This is the middle section of a small servo's case. It joins two covers and carries away the motor's heat: 2 W lasting, 25 W for up to ten seconds.

Datum: centre of the lower face, z up.
- Height 21.3 mm, set by the covers. The outside passes a 41 × 20.5 mm opening.
- Motor can: 17 mm across, upright at x = -9.55, fixed from above.
- A gear deck, 38.7 × 18.4 mm with 1.1 mm corners, sits in the top with its underside at z = 18.3. It needs 0.2 mm a side.
- The lower cover's corner lips have the same outline and reach z = 1.1.
- Four 1.8 mm screws run through at x = ±17.7, y = ±7.5.
- A sensor and its holder fill 13.5 mm square about x = 10.2.
- A cable boot's soft neck, 6.4 mm wide, crosses the +x wall and reaches z = 0.55. It must be squeezed by 0.2 mm from above and lightly from the sides.
- Air up to 50 °C, dust. 100,000 a year.

Heat decides the material: aluminium 6063. Nearly everything inside runs straight from end to end, so the part is an extrusion, sawn to length, with only its ends milled.

The section is a 40.5 × 20.2 mm box with 1.2 mm walls. A curved web of the same thickness wraps 260° of the motor at 17.4 mm across. That leaves 0.2 mm all round for a heat-conducting filler, and the web passes the heat to both side walls. It opens toward the near end, where the wall is close and two screws need the corners. At the other end, short ribs form channels for the other two screws.

Each end is rebated to 39.1 × 18.8 mm, which gives deck and lips their 0.2 mm a side and leaves a 0.7 mm rim. The upper rebate is 3.0 mm deep, so the deck rests on a 0.5 mm ledge. The rims are chamfered by 0.2 mm inside to lead the parts in. A notch 6.2 mm wide and 0.35 mm deep squeezes the boot's neck.

The part in CadQuery (millimetres):

```python
"""Sleeve."""

import math
import cadquery as cq

CASE_L, CASE_W, CASE_R = 40.5, 20.2, 0.6
LOWER_SEAM, UPPER_SEAM = 5.3, 26.7
SEAM_GAP = 0.1  # the top cover seats on the deck alone, and the deck in the sleeve
SLEEVE_TOP = UPPER_SEAM - SEAM_GAP
SLEEVE_H = SLEEVE_TOP - LOWER_SEAM
RIM_WALL, RIM_CHAMFER = 0.7, 0.2
REBATE_L, REBATE_W, REBATE_R = CASE_L - 2 * RIM_WALL, CASE_W - 2 * RIM_WALL, 1.3
SCREW_X, SCREW_Y = 17.7, 7.5
STAGES = [
    (0.25, 10, 60, 0.4, -0.4, 0, 0.05),
    (0.3, 11, 50, 0.35, -0.2, 0.01, 0.03),
    (0.4, 11, 35, 0.3, -0.3, 0.01, 0.03),
    (0.5, 11, 33, 0.3, -0.3, 0.01, 0.01),
]
CENTRES = [m * (pinion + wheel) / 2 for m, pinion, wheel, *_ in STAGES]
OUTPUT_X = 10.2
CENTRE_X = OUTPUT_X - CENTRES[3]
MOTOR_X = CENTRE_X - CENTRES[0]
DECK_Z = 23.6
MOTOR_D = 17
SLEEVE_WALL, SEAT_D, SEAT_ANGLE, SLEEVE_FILLET = 1.2, MOTOR_D + 0.4, 130, 0.45
CHANNEL_GAP, CHANNEL_RIB_L, LOWER_REBATE_H = 1.4, 1.6, 1.3
LEAD_Z = 4.2
NECK_W = 6
NECK_H = 2.9
SLEEVE_NOTCH_W = NECK_W + 0.2


def polar(radius, angle):
    return radius * math.cos(angle), radius * math.sin(angle)


def rounded_block(length, width, radius, z, height):
    return (
        cq.Workplane("XY", origin=(0, 0, z))
        .rect(length, width)
        .extrude(height)
        .edges("|Z")
        .fillet(radius)
    )


def round_room(room):
    """Round a room's upright edges, the case's corners more than the rest."""
    def corner(edge):
        centre = edge.Center()
        return abs(centre.x) > SCREW_X and abs(centre.y) > SCREW_Y

    room = room.edges("|Z").filter(lambda e: not corner(e)).fillet(SLEEVE_FILLET)
    return room.edges("|Z").filter(corner).fillet(REBATE_R - (SLEEVE_WALL - RIM_WALL))


def sleeve_extrusion():
    """The extrusion: a box with the motor's curved seat and channels for the screws."""
    inner_l, inner_w, seat_r = CASE_L - 2 * SLEEVE_WALL, CASE_W - 2 * SLEEVE_WALL, SEAT_D / 2
    back_r = seat_r + SLEEVE_WALL
    mouth = math.radians(SEAT_ANGLE)
    wall = math.pi - math.asin(inner_w / 2 / back_r)  # where the seat's back meets the side wall
    left, right = -inner_l / 2 - MOTOR_X, inner_l / 2 - MOTOR_X
    at_motor = cq.Workplane("XY", origin=(MOTOR_X, 0, 0))

    motor_room = (
        at_motor.moveTo(*polar(seat_r, mouth))
        .threePointArc((seat_r, 0), polar(seat_r, -mouth))
        .lineTo(*polar(back_r, -mouth))
        .threePointArc(polar(back_r, -(mouth + wall) / 2), polar(back_r, -wall))
        .lineTo(left, -inner_w / 2)
        .lineTo(left, inner_w / 2)
        .lineTo(*polar(back_r, wall))
        .threePointArc(polar(back_r, (mouth + wall) / 2), polar(back_r, mouth))
        .close()
        .extrude(SLEEVE_H)
    )

    gear_room = (
        at_motor.moveTo(*polar(back_r, wall - math.pi))
        .threePointArc((back_r, 0), polar(back_r, math.pi - wall))
        .lineTo(right, inner_w / 2)
        .lineTo(right, -inner_w / 2)
        .close()
        .extrude(SLEEVE_H)
    )
    side_ribs = (
        cq.Workplane("XY")
        .pushPoints([(SCREW_X - CHANNEL_GAP - SLEEVE_WALL / 2, j * inner_w / 2) for j in (-1, 1)])
        .rect(SLEEVE_WALL, 2 * CHANNEL_RIB_L)
        .extrude(SLEEVE_H)
    )
    end_ribs = (
        cq.Workplane("XY")
        .pushPoints([(inner_l / 2, j * (SCREW_Y - CHANNEL_GAP - SLEEVE_WALL / 2)) for j in (-1, 1)])
        .rect(2 * CHANNEL_RIB_L, SLEEVE_WALL)
        .extrude(SLEEVE_H)
    )
    gear_room = gear_room.cut(side_ribs).cut(end_ribs)

    return (
        rounded_block(CASE_L, CASE_W, CASE_R, 0, SLEEVE_H)
        .cut(round_room(motor_room))
        .cut(round_room(gear_room))
    )


sleeve = (
    sleeve_extrusion()
    .cut(rounded_block(REBATE_L, REBATE_W, REBATE_R, 0, LOWER_REBATE_H))
    .cut(rounded_block(REBATE_L, REBATE_W, REBATE_R, DECK_Z - LOWER_SEAM, SLEEVE_TOP - DECK_Z))
)
ends = sleeve.faces("<Z or >Z").vals()
rims = [edge for end in ends for edge in end.innerWires()[0].Edges()]
sleeve = sleeve.newObject(rims).chamfer(RIM_CHAMFER)

# notch for the boot's neck
notch = cq.Workplane("XY", origin=(CASE_L / 2, 0, 0)).box(
    2 * SLEEVE_WALL, SLEEVE_NOTCH_W, 2 * (LEAD_Z + NECK_H / 2 - LOWER_SEAM)
)
result = sleeve.cut(notch)
```
